In a combat robot's wheel drive, a bearing housing must be centred on the gearmotor behind it to about 0.1 mm. This part does that. Distances are outward from the outer face of the 4 mm plate between them.

- The motor's nose, 28 mm in diameter, fills the plate's thickness inside a 40.2 mm hole. A 23.4 mm toothed drive end turns beyond it.
- The housing has a 55 mm bore and must seat on the plate.
- The bearing's outer ring, 55 mm outside and 40.5 mm inside, begins at 9.5 mm. A side blow pushes it inward with 330 N, and it must not creep.
- The turning hub, 30 mm across, begins at 3.5 mm. Its circlip sweeps 38.5 mm, from 8 mm outward.
- Two are needed a year.

Centring depends on two diameters: a 28.1 mm bore on the nose and a 54.95 mm outside in the housing. Their nominal play lets the axes part by 0.05 + 0.025 = 0.075 mm. Both are turned in one set-up in 6061, so they share an axis.

The nose lies within the plate, so a 40 mm spigot reaches 3.5 mm into the plate's hole to meet it. It has 0.2 mm play there, so the plate's hole doesn't fight the nose for position.

The ring is 9.3 mm high, 0.2 mm short of the bearing. The housing therefore seats on the plate first, and the ring still stops the bearing from creeping inward. A 48 mm recess leaves a 3.5 mm rim behind the outer ring, where 330 N is only 0.8 MPa, and clears the circlip by almost 5 mm. The web at the bottom is 2.5 mm thick, which leaves 1 mm before the hub's end.

The part in FreeCAD (millimetres):

```python
"""Spigot ring. It slips over the gearmotor's nose, lies on the bracket at z = 0, and backs the bearing's outer ring."""

import FreeCAD as App
import Part
from FreeCAD import Vector

LEAD_IN = 0.8
NOSE_D = 28
BRACKET_X = 64
BRACKET_T = 4
BEARING_OD = 55
BEARING_X = 77.5
SPIGOT_D, SPIGOT_L, SPIGOT_WEB, SPIGOT_RECESS = 40, 3.5, 2.5, 48  # the ring that centres the bearing support on the gearmotor's nose
NOSE_PLAY = 0.1
RING_PLAY = 0.05
RING_END_PLAY = 0.2
BRACKET_FACE = BRACKET_X + BRACKET_T
RING_L = BEARING_X - BRACKET_FACE - RING_END_PLAY

spigot = Part.makeCylinder((BEARING_OD - RING_PLAY) / 2, RING_L)
spigot = spigot.makeChamfer(LEAD_IN, [e for e in spigot.Edges if e.CenterOfMass.z > RING_L - 0.01])
spigot = spigot.fuse(Part.makeCylinder(SPIGOT_D / 2, SPIGOT_L, Vector(0, 0, -SPIGOT_L)))
bore = Part.makeCylinder((NOSE_D + NOSE_PLAY) / 2, SPIGOT_L + RING_L + 2, Vector(0, 0, -SPIGOT_L - 1))
recess = Part.makeCylinder(SPIGOT_RECESS / 2, RING_L - SPIGOT_WEB + 1, Vector(0, 0, SPIGOT_WEB))
spigot = spigot.cut(bore).cut(recess).removeSplitter()

result = spigot
Part.show(result)
```
